The debris canister of a pool robot is two nested baskets. Its cover must close them, hold them together and serve as the handle by which wet-handed staff lift them out, without tools. The lift is about 25 N: 20 N of wet debris and the baskets.

Datum: robot's midplane x = 0; y = 0 at the canister's middle; z = 0 at 96 mm below the axles.

- The outer basket's rim reaches x = ±100, y = ±82, from z = 203 to 205.4.
- The inner basket's rim lies on it, up to z = 207.8, with notches 26 wide at x = ±98 to ±102, y = 0. Its mouth is 177.6 x 141.6.
- Outside the rims, at those notches, the deck leaves room out to x = ±104 and down to z = 191.
- The robot's lid leaves room up to z = 258 within x = ±56.

Air must escape as the robot sinks. Chlorinated water, and sun while it is emptied. 8,000 a year.

Two snap hooks carry the whole lift, so the material must bend often without cracking. PP does, and pool water does not harm it. Sun makes plain PP brittle, so the grade must be UV-stabilised.

Each hook is 22 mm wide. Its barb is 8 mm wide and reaches 1.6 mm under the outer basket's rim, through the inner rim's notch, so it locks both baskets. The mould shapes the barb's upper face through a window in the plate. A barb as wide as the hook would need a window 23 mm long, which would cut the hook from the plate and leave it on two strands of about 1.9 x 2.6 mm, only 0.6 mm long. Each snap would twist them by some 4 degrees, about 15 % shear, and they would soon tear and drop the baskets. So the window is 9 mm wide and runs out through the hook's outer face; two legs 6.4 mm wide join the hook to the plate. They are about 2 mm thick at the root, with a radius of 1 mm against cracks, and bend over some 12 mm: 1.5 x 1.95 x 1.6 / 11.7² is 3.4 % strain, rather less as the plate gives too. The hook runs on down to z = 192 as a finger tab, which is pulled outward to release.

The handle is a bridge with 27 mm of height and 92 mm of width for the fingers. Its H section keeps the walls at 2.4 mm. Two ribs under the roof lead its load to the hooks.

A skirt 4 mm deep centres the cover in the inner basket with about 0.4 mm of gap. Six 2 mm holes let the air out, and the roof falls slightly to front and rear.

The model, in CadQuery:

```python
"""Canister cover. x and z count as in the brief, but the canister's middle lies at y = -29 (BAY_Y)."""

import math
import cadquery as cq

DRAFT, LEAST = 1, 0.6  # usual draft, and that of deep walls, bores and teeth
BAY_X, BAY_Y, BAY_HALF, BAY_CORNER, BAY_TOP = 96, -29, 78, 14, 203
BASKET_WALL = 2.4
BASKET_RIM = 4
CANISTER_TOP = 217
BASKETS = {"fine": (0, 30, 0), "coarse": (-4.8, 36, BASKET_WALL)}  # size against the bay, floor, lift of the rim
CANISTER_HOOK, CANISTER_TAB, BARB_HALF = 11, 24, 4  # half widths
CANISTER_BARB, RELEASE_Z = 1.6, 192  # how far a hook reaches under the basket's rim; lower end of its finger tab
BAIL_X, BAIL_TOP, BAIL_BAR, BAIL_W = 56, 254, 10, 20  # handle of the canister


def tan(degrees):
    return math.tan(math.radians(degrees))


def outline(points, grow=0.0, z=0.0, plane="XY"):
    """A closed wire through counter-clockwise corners (u, v) or (u, v, radius), moved outward by grow."""
    corners, ends = [cq.Vector(p[0], p[1], 0) for p in points], []
    for k, point in enumerate(points):
        a = (corners[k] - corners[k - 1]).normalized()
        b = (corners[(k + 1) % len(points)] - corners[k]).normalized()
        turn = math.atan2(a.cross(b).z, a.dot(b))
        out = cq.Vector(a.y + b.y, -a.x - b.x, 0).normalized()
        tip = corners[k] + out * (grow / math.cos(turn / 2))
        r = max(point[2] + math.copysign(1, turn) * grow, 0.3) if len(point) > 2 and point[2] else 0
        run = r * abs(math.tan(turn / 2))
        middle = tip - out * math.copysign(r / math.cos(turn / 2) - r, turn)
        ends.append((tip - a * run, middle, tip + b * run, r))
    wire = cq.Workplane(plane).workplane(offset=z).moveTo(ends[0][0].x, ends[0][0].y)
    for k, (start, middle, end, r) in enumerate(ends):
        if r:
            wire = wire.threePointArc((middle.x, middle.y), (end.x, end.y))
        following = ends[(k + 1) % len(ends)][0]
        wire = wire.lineTo(following.x, following.y)
    return wire.close()


def prism(points, start, end, draft=DRAFT, grow=0.0, plane="XY"):
    """That outline from start to end along the plane's normal, narrowing toward end by draft."""
    first = outline(points, grow, start, plane).val()
    last = outline(points, grow - abs(end - start) * tan(draft), end, plane).val()
    return cq.Workplane(obj=cq.Solid.makeLoft([first, last], True))


def oblong(x0, x1, y0, y1, r=0):
    return [(x0, y0, r), (x1, y0, r), (x1, y1, r), (x0, y1, r)]


def bay(grow, start, end, draft=DRAFT):
    return prism(oblong(-BAY_X, BAY_X, BAY_Y - BAY_HALF, BAY_Y + BAY_HALF, BAY_CORNER), start, end, draft, grow)


def canister_cover_body(inset):
    """Its top falls a little from the handle to front and rear."""
    top, run = CANISTER_TOP - inset, BAY_HALF + 10
    roof = (
        cq.Workplane("YZ")
        .polyline([
            (BAY_Y - run, BAY_TOP),
            (BAY_Y + run, BAY_TOP),
            (BAY_Y + run, top - run * tan(LEAST)),
            (BAY_Y, top),
            (BAY_Y - run, top - run * tan(LEAST)),
        ])
        .close()
        .extrude(300, both=True)
    )
    return bay(-1 - inset, BAY_TOP + 2 * BASKET_WALL - bool(inset), top + 1, 2).intersect(roof)


def canister_bail():
    """A bridge of H section across the cover, with room for four fingers."""
    def band(inset, start, end, draft):
        points = [(-BAIL_X, CANISTER_TOP - 30), (BAIL_X, CANISTER_TOP - 30), (BAIL_X, BAIL_TOP, 18), (-BAIL_X, BAIL_TOP, 18)]
        return prism(points, start, end, draft, -inset, "XZ")

    groove = band(2.4, 1.2, BAIL_W, -DRAFT).cut(band(BAIL_BAR - 2.4, 1.2, BAIL_W, DRAFT))
    half = band(0, 0, BAIL_W / 2, DRAFT).cut(band(BAIL_BAR, 0, BAIL_W / 2, -DRAFT)).cut(groove)
    above = cq.Workplane("XY", origin=(0, 0, CANISTER_TOP - 1)).box(200, 200, 100, centered=(True, True, False))
    return half.union(half.mirror("XZ")).intersect(above).translate((0, BAY_Y, 0))


def canister_hook_window():
    """The mould reaches the barb through it; it runs out through the hook and leaves it on two legs."""
    x = BAY_X + BASKET_RIM + 0.2
    return prism(oblong(x - CANISTER_BARB - 1, x + 3, BAY_Y - BARB_HALF - 0.5, BAY_Y + BARB_HALF + 0.5), BAY_TOP - 0.1, 230, -LEAST)


x, seat, barb = BAY_X + BASKET_RIM + 0.2, BAY_TOP + 2 * BASKET_WALL, BAY_X + BASKET_RIM - CANISTER_BARB
plug = -BASKET_WALL + BASKETS["coarse"][0] - 0.3

cover = canister_cover_body(0).union(bay(plug, CANISTER_TOP - 1, seat - 4))
tab = prism(oblong(BAY_X - 8, x + 2, BAY_Y - CANISTER_TAB, BAY_Y + CANISTER_TAB), CANISTER_TOP + 0.2, CANISTER_TOP - BASKET_WALL)
cover = cover.union(tab).union(tab.mirror("YZ"))

rim = bay(plug, CANISTER_TOP - 1, seat - 5).cut(bay(-10, seat - 6, CANISTER_TOP))
cover = cover.cut(canister_cover_body(BASKET_WALL).cut(rim)).cut(bay(-10, seat - 6, seat))

cover = cover.union(canister_bail())
for y in (-CANISTER_HOOK, CANISTER_HOOK):  # ribs lead its load to the hooks
    cover = cover.union(prism(oblong(8 - BAY_X, BAY_X - 8, BAY_Y + y - 0.8, BAY_Y + y + 0.8), CANISTER_TOP - 1, seat - 1, LEAST))

under = CANISTER_TOP - BASKET_WALL + 0.1  # just inside the plate
legs = [(x + 0.4, RELEASE_Z), (x + 1.65, RELEASE_Z), (x + 1.95, CANISTER_TOP - 1), (x - 2, CANISTER_TOP - 1), (x - 2, under), (x, under, 1)]  # legs and finger tab, with a radius at the root
lip = [(x + 1, BAY_TOP - 0.1), (barb, BAY_TOP - 0.1), (barb, BAY_TOP - 0.8), (x + 1, BAY_TOP - 6.1)]  # the barb
for section, half, top in ((legs, CANISTER_HOOK, CANISTER_TOP), (lip, BARB_HALF, BAY_TOP)):
    hook = outline(section, plane="XZ").extrude(60)
    hook = hook.intersect(prism(oblong(80, 120, BAY_Y - half, BAY_Y + half), top, RELEASE_Z - 1, LEAST))
    cover = cover.union(hook).union(hook.mirror("YZ"))

window = canister_hook_window()
cover = cover.cut(window).cut(window.mirror("YZ"))

vent = cq.Solid.makeCone(1, 1 - 5 * tan(DRAFT), 5, cq.Vector(0, 0, CANISTER_TOP + 1), cq.Vector(0, 0, -1))
vents = (
    cq.Workplane("XY", origin=(0, BAY_Y, 0))
    .rarray(2 * (BAIL_X + 14), 40, 2, 3)
    .eachpoint(lambda at: vent.moved(at))
)
cover = cover.cut(vents)  # the air leaves here as the robot sinks

result = cover
```
